- Job: close the rear of a computer cover on a desktop robot arm, hold up the lid's rear edge and anchor the camera's USB lead.
- All positions from the arm's turning axis on the base plate's top face, y to the rear, z up.
- Base plate: ends at y 218. M3 screws come from below at x ±36, y 207.5. Two nuts, 8.1 across corners, stand on it at x ±62, y 205.
- Lid: underside at z 48.5, M3 screws from above at x ±52, y 195.5.
- USB lead: 3 mm thick, held by a 2.5 mm wide cable tie against the inner face near x -46.5, z 14.5. Pupils will tug at it.
- The circuit boards end at y 151.
- Indoor use, dry; 2,000 needed each year.

The wall stands at y 216, just inside the plate's edge, while the lid's screws are 20 mm further forward. A fully upright wall would need a flange of some 26 mm to reach them. I let it rise 30 mm and then lean forward at 55°, so that a 13 mm flange does.

That makes three folds in 1.5 mm 5052-H32, laser-cut and powder-coated. The 14 mm foot turns inwards. Foot and flange have 4.2 mm holes for clinched M3 nuts, since both sets of screws come from outside.

The plate's nuts limit the width: at 114 mm the wall clears them by nearly 1 mm a side.

For the lead there are two 5 mm holes, one 8 mm above the other; the tie loops round the metal between them, so a tug ends in the wall and not in the plug. The same pair is cut on the other side. Two slots in the upright face and one in the slope complete it.

The model, in CadQuery:

```python
"""Rear wall. x and y run from the arm's turning axis; z = 0 is the desk top, 13 mm below the base plate's top face."""

import math
import cadquery as cq

THIN = 1.5  # sheet thickness
CLINCH_NUTS = {3: (4.2, 6.3, 1.5), 4: (5.4, 7.9, 2)}  # self-clinching: hole, across, high
CLINCH_HOLE = CLINCH_NUTS[3][0]  # for M3 nuts
PLATE_T = 2.5
CUP_H = 10.5
PLATE_TOP = CUP_H + PLATE_T
COVER_HALF, COVER_TOP, COVER_FRONT, COVER_REAR = 57, 61.5, 59, 216
FRONT_SLOPE, REAR_SLOPE, REAR_KNEE = 60, 55, 43
FRONT_EAVE = COVER_FRONT + (COVER_TOP - PLATE_TOP) / math.tan(math.radians(FRONT_SLOPE))
REAR_EAVE = COVER_REAR - (COVER_TOP - REAR_KNEE) / math.tan(math.radians(REAR_SLOPE))
TOP_FLANGE, LID_SCREW_X, LID_SCREW_IN = 13, 52, 7.5
FRONT_FOOT, REAR_FOOT, WALL_SCREW_X, WALL_SCREW_IN = 22, 14, 36, 5.5
LID_SCREWS = [(x, y) for y in (FRONT_EAVE + LID_SCREW_IN, REAR_EAVE - LID_SCREW_IN) for x in (-LID_SCREW_X, LID_SCREW_X)]
WALL_SCREWS = [(x, y) for y in (COVER_FRONT + FRONT_FOOT - WALL_SCREW_IN, COVER_REAR - REAR_FOOT + WALL_SCREW_IN) for x in (-WALL_SCREW_X, WALL_SCREW_X)]
REAR_SLOT, REAR_SLOT_AT, REAR_HOLE, REAR_HOLES = (22, 5), (20.5, 27.5), 5, [(46.5, 23.5), (46.5, 31.5)]
SLOPE_SLOT, SLOPE_SLOT_UP = (33, 6.5), 8


def polar(r, degrees):
    return r * math.cos(math.radians(degrees)), r * math.sin(math.radians(degrees))


def both_sides(points):
    return [(side * x, y) for x, y in points for side in (1, -1)]


def folded(outside, t):
    """Section of a folded sheet: the metal lies to the left of the line through its outside corners."""
    corners = [cq.Vector(x, y, 0) for x, y in outside]
    normals = [cq.Vector(0, 0, 1).cross(b - a).normalized() for a, b in zip(corners, corners[1:])]
    bends = [
        (corner + (a + b) * (2 * t / (1 + a.dot(b))), (a, (a + b).normalized(), b))
        for corner, a, b in zip(corners[1:], normals, normals[1:])
    ]

    def xy(v):
        return v.x, v.y

    section = cq.Workplane("YZ").moveTo(*outside[0])
    for centre, directions in bends:  # the outer face
        start, middle, end = [xy(centre - n * (2 * t)) for n in directions]
        section = section.lineTo(*start).threePointArc(middle, end)
    section = section.lineTo(*outside[-1]).lineTo(*xy(corners[-1] + normals[-1] * t))
    for centre, directions in reversed(bends):  # then the inner
        end, middle, start = [xy(centre - n * t) for n in directions]
        section = section.lineTo(*start).threePointArc(middle, end)
    return section.lineTo(*xy(corners[0] + normals[0] * t)).close()


REAR_FACE = cq.Plane((0, COVER_REAR, REAR_KNEE), (-1, 0, 0), (0, *polar(1, 90 - REAR_SLOPE)))

wall = folded(
    [(COVER_REAR - REAR_FOOT, PLATE_TOP), (COVER_REAR, PLATE_TOP), (COVER_REAR, REAR_KNEE), (REAR_EAVE, COVER_TOP), (REAR_EAVE - TOP_FLANGE, COVER_TOP)],
    THIN,
).extrude(COVER_HALF, both=True)

rear_openings = (
    cq.Workplane("XZ", origin=(0, COVER_REAR, 0))
    .pushPoints(both_sides([REAR_SLOT_AT]))
    .slot2D(*REAR_SLOT)
    .pushPoints(both_sides(REAR_HOLES))
    .circle(REAR_HOLE / 2)
    .extrude(THIN)
)
slope_slot = cq.Workplane(REAR_FACE).center(0, SLOPE_SLOT_UP).slot2D(*SLOPE_SLOT).extrude(-THIN)
lid_holes = (
    cq.Workplane("XY", origin=(0, 0, COVER_TOP))
    .pushPoints(LID_SCREWS[2:])
    .circle(CLINCH_HOLE / 2)
    .extrude(-THIN)
)
foot_holes = (
    cq.Workplane("XY", origin=(0, 0, PLATE_TOP))
    .pushPoints(WALL_SCREWS[2:])
    .circle(CLINCH_HOLE / 2)
    .extrude(THIN)
)

result = wall.cut(rear_openings).cut(slope_slot).cut(lid_holes).cut(foot_holes)
```
